- Rod end of the hydraulic cylinder that closes a saw's vise; it is held between the bed and the cylinder's barrel.
- Datum: the bed's end face, on the rod's axis; z away from the bed.
- Rod: 30 mm, guided by a bush whose 39.96 mm spigot reaches from z 0 to 5. Behind it a 30 x 40 x 8 mm seal reaches to z 13.
- Barrel: 63 mm bore, 73 mm outside, starting at z 19. An O-ring lies in a rebate round its end.
- Four M10 tie rods on a 64 mm square run past the barrel into the bed.
- A hose elbow, G1/4 with a 10 mm stud, comes from below and feeds the rod side.
- Oil at 20 bar presses it and the bush towards the bed with (3,117 - 707) mm² x 2.0 = 4.8 kN.
- Outside it meets coolant. Make 400 a year.

Backed by the bed, this block has to seal and locate rather than span, so plain S235 is strong enough. It is milled from flat bar, its gland is bored, and it is painted with the working faces masked.

- The 88 mm square leaves 12 mm from each tie rod's axis to the edge.
- A recess 73.1 mm wide and 3 mm deep centres the barrel, and its wall closes in the O-ring. That makes the block 22 mm thick.
- A 40 mm pocket, 13 mm deep, takes spigot and seal. The 6 mm of steel behind it is bored to 31 mm, so the rod runs clear of it.
- The G1/4 port lies at z 9.5, midway in the 19 mm under the recess, with 2.9 mm of steel on either side of its thread. The thread is 12.5 mm deep for the 10 mm stud.
- From the port a 6 mm drilling, 26.5 mm off the axis, comes out inside the barrel's bore.

The model, in OpenSCAD:

```openscad
// Cylinder head.

$fn = 96;

G1_4 = 13.16;
G1_4_PITCH = 1.337;
DRILL_POINT = 0.3;  // diameters
RAM_OD = 73;
RAM_ROD = 30;
RAM_BLOCK = 88;
RAM_END_T = 22;
RAM_RECESS = 3;
TIE_PITCH = 64;
SEAL_L = 8;
GLAND_BUSH_L = 5;
GLAND_D = 40;
RAM_PORT_Z = 9.5;
RAM_INLET = 26.5;
OILWAY_D = 6;
eps = 0.01;

// Blind hole along +z that ends in the drill's point.
module drilled(d, depth) {
    rotate_extrude()
        polygon([[0, -eps], [d / 2, -eps], [d / 2, depth], [0, depth + DRILL_POINT * d]]);
}

function tap_drill(d, pitch) = round((d - pitch + 0.001) * 10) / 10;

// Blind thread along +z, drilled three pitches deeper.
module tapped(d, depth, pitch) {
    translate([0, 0, -eps])
        cylinder(d = d, h = depth + eps);
    drilled(tap_drill(d, pitch), depth + round(30 * pitch) / 10);
}

// G1/4 port towards -y, with the oilway down into it.
module cylinder_port() {
    translate([0, -RAM_BLOCK / 2, RAM_PORT_Z])
        rotate([-90, 0, 0])
            tapped(G1_4, 12.5, G1_4_PITCH);
    translate([0, -RAM_INLET, RAM_END_T])
        rotate([180, 0, 0])
            drilled(OILWAY_D, RAM_END_T - RAM_PORT_Z + 3);
}

// Outer face on z = 0, the barrel's recess above, the G1/4 port towards -y.
module cylinder_end() {
    difference() {
        linear_extrude(RAM_END_T)
            offset(r = 8)
                square(RAM_BLOCK - 2 * 8, center = true);
        translate([0, 0, RAM_END_T - RAM_RECESS])
            cylinder(d = RAM_OD + 0.1, h = RAM_RECESS + eps);
        for (x = [-1, 1], y = [-1, 1])
            translate([x * TIE_PITCH / 2, y * TIE_PITCH / 2, -eps])
                cylinder(d = 10.5, h = RAM_END_T + 2 * eps);
        cylinder_port();
    }
}

difference() {
    cylinder_end();
    translate([0, 0, -eps])
        cylinder(d = RAM_ROD + 1, h = RAM_END_T + 2 * eps);
    translate([0, 0, -eps])
        cylinder(d = GLAND_D, h = GLAND_BUSH_L + SEAL_L + eps);  // for rod seal and gland bush
}
```
